Design the arm of a hold-down clamp. It turns on a fixed bush of 9.88 mm diameter, which is the datum. A link pushes it down through an equal bush 31.5 mm further forward, at the same height. Both bushes sit between plates at least 8.5 mm apart, and the arm should have at least 0.4 mm of side play there. An upright M10 spindle, held by a nut and washer above and below, must be adjustable from 78 to 246 mm ahead of the datum. It pushes up with 3,400 N at the inner end or 1,000 N at the outer end. When closed, a stop on the link lands on the arm's top edge, 10 mm above the bushes and 42 to 46 mm ahead of the datum. The yearly need is 6,000, for use among weld spatter and chips.

The spindle needs a long slot and the bushes need a narrow tail. One 20 × 4 mm flat gives both when it is folded double round a mandrel. The legs stand 10.4 mm apart for the M10 thread, then close at 16 degrees into two tails, 8.1 mm thick together. They run parallel from 61 mm ahead of the datum, so the washers sit square at the innermost setting.

The weakest section is at the link's eye, where the outer load has a lever of 215 mm. With the 10 mm hole taken out, 215,000 N mm / 467 mm³ = 460 MPa. Soft C45 would bend, so I harden the bar to 40 HRC after forming, which brings its yield to about 1,100 MPa. Both eyes are reamed through the two tails together, so that they line up. Zinc keeps off rust, but plating can leave hydrogen that cracks steel this hard under load, so the bar is baked straight after it.

The model, in FreeCAD:

```python
"""Bar. One flat bar folded double: the slot takes the spindle, and the two tails lie together in the linkage.

The origin is on the fixed bush's axis, midway between the tails; x runs to the rear, so the spindle is toward -x, and y runs up.
"""

import math
import FreeCAD as App
import Part
from FreeCAD import Vector

BAR_CRANK = 31.5
SHEET = 4
BAR_ANGLE = 16
EYE = 10
TAIL_IN = 0.05  # middle plane to the inner faces of the bar's tails
BAR_DEPTH, BAR_SLOT = 20, 10.4
BAR_LENGTH, BAR_NECK = 256.5, 61  # from its pivot to the nose, and to where the legs are set in
BAR_BEND = BAR_SLOT / 2  # one mandrel forms the nose and the joggles
BREAK = 0.3  # lead-in of the eyes


def pin_hole(d, depth):
    """A hole with a lead-in, as a cutter that enters at z = 0."""
    hole = Part.makeCylinder(d / 2, depth - BREAK, Vector(0, 0, -depth))
    lead_in = Part.makeCone(d / 2, d / 2 + BREAK, BREAK, Vector(0, 0, -BREAK))
    return hole.fuse(lead_in)


leg, tail, nose = (BAR_SLOT + SHEET) / 2, TAIL_IN + SHEET / 2, -BAR_LENGTH + SHEET + BAR_BEND
angle = math.radians(BAR_ANGLE)
bend = BAR_BEND + SHEET / 2  # radius of the joggles at mid-thickness
setback = bend * math.tan(angle / 2)
neck = -BAR_NECK + setback
foot = neck + (leg - tail) / math.tan(angle) + setback  # where the tails run straight again


def flank(offset, side):
    """One surface of a leg and its tail, offset from mid-thickness; side is 1 for the upper leg, -1 for the lower."""

    def on_bend(x, z, radius, turn):
        return Vector(x + radius * math.sin(turn), 0, side * (z + radius * math.cos(turn)))

    first = [on_bend(-BAR_NECK, leg - bend, bend + offset, a) for a in (0, angle / 2, angle)]
    second = [on_bend(foot, tail + bend, offset - bend, a) for a in (angle, angle / 2, 0)]
    start = Vector(nose, 0, side * (leg + offset))
    end = Vector(BAR_DEPTH, 0, side * (tail + offset))  # runs past the rounded end
    return [
        Part.makeLine(start, first[0]),
        Part.Arc(*first).toShape(),
        Part.makeLine(first[2], second[0]),
        Part.Arc(*second).toShape(),
        Part.makeLine(second[2], end),
    ]


def tail_end(side):
    """The line across the end of one tail."""
    return Part.makeLine(Vector(BAR_DEPTH, 0, side * (tail + SHEET / 2)), Vector(BAR_DEPTH, 0, side * (tail - SHEET / 2)))


def nose_arc(r):
    """The half circle that joins the two legs at the nose."""
    return Part.Arc(Vector(nose, 0, r), Vector(nose - r, 0, 0), Vector(nose, 0, -r)).toShape()


# once round the strip, out along the upper leg and back along the lower
edges = flank(SHEET / 2, 1) + [tail_end(1)] + flank(-SHEET / 2, 1)[::-1]
edges += [nose_arc(leg - SHEET / 2)]
edges += flank(-SHEET / 2, -1) + [tail_end(-1)] + flank(SHEET / 2, -1)[::-1]
edges += [nose_arc(leg + SHEET / 2)]
section = Part.Face(Part.Wire(edges))
section.translate(Vector(0, -BAR_DEPTH, 0))
strip = section.extrude(Vector(0, 2 * BAR_DEPTH, 0))

# side view of the bar, round about the pivot
h = BAR_DEPTH / 2
back = -BAR_LENGTH - BAR_DEPTH
outline = Part.Wire([
    Part.makeLine(Vector(back, -h, -BAR_DEPTH), Vector(0, -h, -BAR_DEPTH)),
    Part.Arc(Vector(0, -h, -BAR_DEPTH), Vector(h, 0, -BAR_DEPTH), Vector(0, h, -BAR_DEPTH)).toShape(),
    Part.makeLine(Vector(0, h, -BAR_DEPTH), Vector(back, h, -BAR_DEPTH)),
    Part.makeLine(Vector(back, h, -BAR_DEPTH), Vector(back, -h, -BAR_DEPTH)),
])
bar = strip.common(Part.Face(outline).extrude(Vector(0, 0, 2 * BAR_DEPTH)))

eye = pin_hole(EYE, 2 * (TAIL_IN + SHEET))
for x in (0, -BAR_CRANK):
    bar = bar.cut(eye.translated(Vector(x, 0, TAIL_IN + SHEET)))

result = bar
Part.show(result)
```
